Each corner of a drone's landing gear is a 25 mm tube with a 1.2 mm wall that has to be fixed upright under a flat deck. Two M5 bolts come down through the deck, 48 mm apart along the aircraft and centred on the leg. The tube's end stops 3 mm below the deck, an M4 bolt crosses it from side to side 27 mm below the deck, and the tube starts to bend 85 mm below. In a hard landing the foot pushes up with 540 N, 116 mm to the side of the leg's axis. In flight the rack with the lance and the washing hose hangs from the four legs; the hose weighs up to 28 kg, and pulls with about 820 N if it snags at full thrust. The leg must come off for repair. Wet grass and detergent are normal. Make 600 a year.

The landing load brings 540 N x 0.116 m = 63 N m sideways, across the line of the two bolts. The fitting tips about its flange's edge, 17 mm from that line, so the push has a lever of 99 mm and each M5 bolt sees about 1.6 kN. That sets the flange: 34 mm wide, 64 mm long and 5 mm thick.

I mill it from 6061-T6 bar in one piece, since a weld would soften the metal just where it bends. The barrel is 32 mm outside with a 25.2 mm bore, so the tube slides in by hand. It is 47 mm deep overall, which holds the tube well past the cross bolt and ends 38 mm short of the bend.

A 20 mm hole through the floor leaves a ring for the tube's end to stand on, so landing loads don't rest on the M4 bolt. In flight that bolt alone keeps the leg in, and carries its share of the rack and hose. Even if one bolt took a snagged hose's whole 820 N, it would press on the tube's two walls with 820 / (2 x 4 x 1.2) = 85 MPa, and the tube's 6061-T6 yields at about 275 MPa. Anodising deals with the wet.

The part in FreeCAD (millimetres):

```python
"""Leg socket. Drawn mouth up; z = 0 lies on the deck."""

import FreeCAD as App
import Part
from FreeCAD import Vector

CLEAR = {2.5: 2.9, 3: 3.4, 4: 4.5, 5: 5.5, 6: 6.6}
LEAD_IN = 0.5
DOWN = Vector(0, 0, -1)
ARM_Z = 575
ROOT = 50
SHEET_T = 3  # all routed plates
FLOOR_Z = ARM_Z - ROOT / 2
LEG_D = 25
LEG_TOP = 544
SOCKET_D, SOCKET_H, SOCKET_FLANGE_T, SOCKET_BOLTS, LEG_BOLT_Z = 32, 47, 5, 48, 520


def cutters(holes):
    """The room that drills take out."""
    out = []
    for at, along, d, depth in holes:
        out.append(Part.makeCylinder(d / 2, depth + 1, at - along * 0.5, along))
    return out


def plate_holes(points, d, thickness=SHEET_T):
    return [(Vector(x, y, thickness), DOWN, d, thickness) for x, y in points]


SOCKET_SEAT, SOCKET_BORE, SOCKET_DRAIN, SOCKET_FLANGE = FLOOR_Z - SHEET_T - LEG_TOP, LEG_D + 0.2, 20, (SOCKET_D + 2, SOCKET_BOLTS + 16)
SOCKET_HOLES = (plate_holes([(0, s * SOCKET_BOLTS / 2) for s in (1, -1)], CLEAR[5], SOCKET_FLANGE_T)
                + [(Vector(SOCKET_D / 2, 0, FLOOR_Z - SHEET_T - LEG_BOLT_Z), Vector(-1, 0, 0), CLEAR[4], SOCKET_D)])

width, length = SOCKET_FLANGE
flange = Part.makeBox(width, length, SOCKET_FLANGE_T, Vector(-width / 2, -length / 2, 0))
corners = [e for e in flange.Edges if e.BoundBox.ZLength > SOCKET_FLANGE_T / 2]
flange = flange.makeFillet(8, corners)

socket = flange.fuse(Part.makeCylinder(SOCKET_D / 2, SOCKET_H)).removeSplitter()
socket = socket.cut(Part.makeCylinder(SOCKET_DRAIN / 2, SOCKET_H + 2, Vector(0, 0, -1)))
socket = socket.cut(Part.makeCylinder(SOCKET_BORE / 2, SOCKET_H - SOCKET_SEAT + 1, Vector(0, 0, SOCKET_SEAT)))
socket = socket.cut(Part.makeCone(SOCKET_BORE / 2, SOCKET_BORE / 2 + LEAD_IN, LEAD_IN, Vector(0, 0, SOCKET_H - LEAD_IN)))
for cutter in cutters(SOCKET_HOLES):
    socket = socket.cut(cutter)

result = socket.removeSplitter()
Part.show(result)
```
